Four drawer slides on each side of a tool chest need an inner wall to hang on. Take heights from the chest's underside, depths from its mid-depth, and widths outward from the slides' mounting plane.

The slides fix with 4 mm rivets at heights 56, 134, 181 and 228, each at 100 mm in front of mid-depth and 70 mm behind it. The slides are 35 mm high.

In front stands a post with its inner face at 129.2, reaching from 1.6 to 32 mm outward. The back panel's inner face is also at 129.2. The tray's underside is at height 252. Back and tray have 6 mm holes 8 mm outward, for joining; those in the back are at heights 45, 130 and 215. The chest's outer wall is 31.5 mm outward.

A drawer holds 10 kg, with its middle 79 mm in front of the chest when open. Each chest needs a left and a right wall, 40,000 a year in all.

With a drawer out, each slide carries 50 N well in front of its rivets. That puts 82 N down on the front rivet and 32 N up on the rear one, 170 mm apart. A flat wall held at its edges takes this in its own plane, so 1 mm DC01 is enough.

Flanges 14 mm wide at front, back and top meet the post, the back panel and the tray. They point outward, away from the drawers. The foot ends 25 mm below the lowest slide's middle and stays plain.

One piece serves both sides. Each slide gets holes at 70 and 100 mm on both sides of mid-depth, so the wall can be turned round; half of its sixteen holes stay empty. That saves a second set of tools.

The piece is blanked, folded, spot welded to the post, plug welded to back and tray, and powder coated. Jig pins locate it by 3 mm holes in the front and rear flanges, which lie behind the back panel's 6 mm weld holes.

The model, in CadQuery:

```python
"""Chest carrier."""

import cadquery as cq

T = 0.8
LIGHT = 1.0
LAP = 14
JIG_D = 3
PLUG_IN = 8
RIVET_HOLE = 4.3
SIDES = (-1, 1)
CH_D = 260
TRAY = 252
CH_PLUGS = (45, 130, 215)  # up the back and across the tray
SHALLOW = (509, 222, 41, 20)
DEEP = (509, 222, 79, 32)
CH_LEVELS = (208, 161, 114, 24)
CARRIER_W, CARRIER_OVER = 14, 25  # flanges; wall beyond the middle of the end slide
CH_FIX = (-100, 70)


def carrier(depth, low, top, rivets, plugs):
    """Inner wall between post and back."""
    y, bend = depth / 2 - T, 2 * LIGHT
    wall = (
        cq.Workplane("XY", origin=(0, 0, low))
        .box(CARRIER_W, 2 * y, top - bend - low, centered=(False, True, False))
        .edges("|Z and <X")
        .fillet(bend)
        .faces("|Z or >X")
        .shell(-LIGHT)
    )
    flange = (
        cq.Workplane("XY", origin=(0, 0, top - LAP))
        .box(CARRIER_W, 2 * (y - bend), LAP, centered=(False, True, False))
        .edges("|Y and <X and >Z")
        .fillet(bend)
        .faces("|Y or >X or <Z")
        .shell(-LIGHT)
    )
    rivet_holes = (
        cq.Workplane("YZ")
        .pushPoints(rivets)
        .circle(RIVET_HOLE / 2)
        .extrude(CARRIER_W, both=True)
    )
    plug_holes = (
        cq.Workplane("XZ")
        .pushPoints([(PLUG_IN, z) for z in plugs[::2]])
        .circle(JIG_D / 2)
        .extrude(depth, both=True)
    )
    return wall.union(flange).cut(rivet_holes).cut(plug_holes)


heights = [z + size[3] for z, size in zip(CH_LEVELS, [SHALLOW] * 3 + [DEEP])]

result = carrier(CH_D, heights[-1] - CARRIER_OVER, TRAY, [(s * y, z) for s in SIDES for z in heights for y in CH_FIX], CH_PLUGS)
```
